After calibration, 10,000 vacuum gauges a year need the four calibration holes in their face covered, while the user's zero adjustment and the cable plug stay open. The face is a flat 59 mm aluminium plate; from its centre, the 3 mm calibration holes are at (9, 15.3), (-10, 15.3), (19, 4) and (-21, 4) mm, the 4 mm zero hole is at (0, 15.3), and a D-shaped plug shroud of about 26 x 9.2 mm is centred at (0, -10.2) between two hexagon posts, 4.75 mm across flats and 33.3 mm apart. An end ring fitted afterwards has a lip with a 55.6 mm opening, 0.25 mm above the plate, and its keys enter notches that reach in to a radius of 28.5 mm. The cover must hold at 0 to 50 °C, yet peel off for recalibration, when a new one is fitted.

Film is enough here, because the cover only has to deny a screwdriver its way in. Self-adhesive polyester 0.25 mm thick fills the space under the end ring's lip, and a steel-rule die cuts the whole outline in one stroke.

At 57 mm across, the disc stops at the floor of the key notches, and the ring's lip covers its edge by 0.7 mm. Nobody can pick at that edge without first taking off the ring.

Plug and posts share one opening. Separate round holes for the posts would leave strips of film only about 0.3 mm wide beside the plug, which would tear or curl. The opening clears the shroud by 0.6 to 0.7 mm and the posts' corners by about 0.4 mm, so the film can be laid by hand over the fitted plug.

The zero hole is 4 mm, like the plate's. At least 5.5 mm of film separates it from the nearest covered hole.

The model, in OpenSCAD:

```openscad
// Overlay. Stuck on after calibration, it seals the works' trimmers.

$fn = 192;

OVERLAY_D = 57;
OVERLAY_T = 0.25;
ZERO_Y = 15.3;
ZERO_HOLE = 4;
PLUG_Y = -10.2;
PLUG_W = 26.1;
PLUG_H = 9.2;
POST_PITCH = 33.3;
POST_AF = 4.75;

// Outline of the plug's shroud, its wide side up.
module d_shape(grow = 0) {
    w = PLUG_W + 2 * grow + 0.8;
    h = PLUG_H + 2 * grow;
    r = 2.6 + grow;
    inset = h / tan(80);
    offset(r = r) offset(delta = -r)
        polygon([
            [-w / 2, h / 2],
            [-w / 2 + inset, -h / 2],
            [w / 2 - inset, -h / 2],
            [w / 2, h / 2]
        ]);
}

module slot(pitch, d) {
    hull()
        for (x = [-pitch / 2, pitch / 2])
            translate([x, 0]) circle(d = d);
}

linear_extrude(height = OVERLAY_T)
    difference() {
        circle(d = OVERLAY_D);
        translate([0, ZERO_Y]) circle(d = ZERO_HOLE);
        translate([0, PLUG_Y]) {
            d_shape(0.7);
            slot(POST_PITCH, POST_AF + 1.5);
        }
    }
```
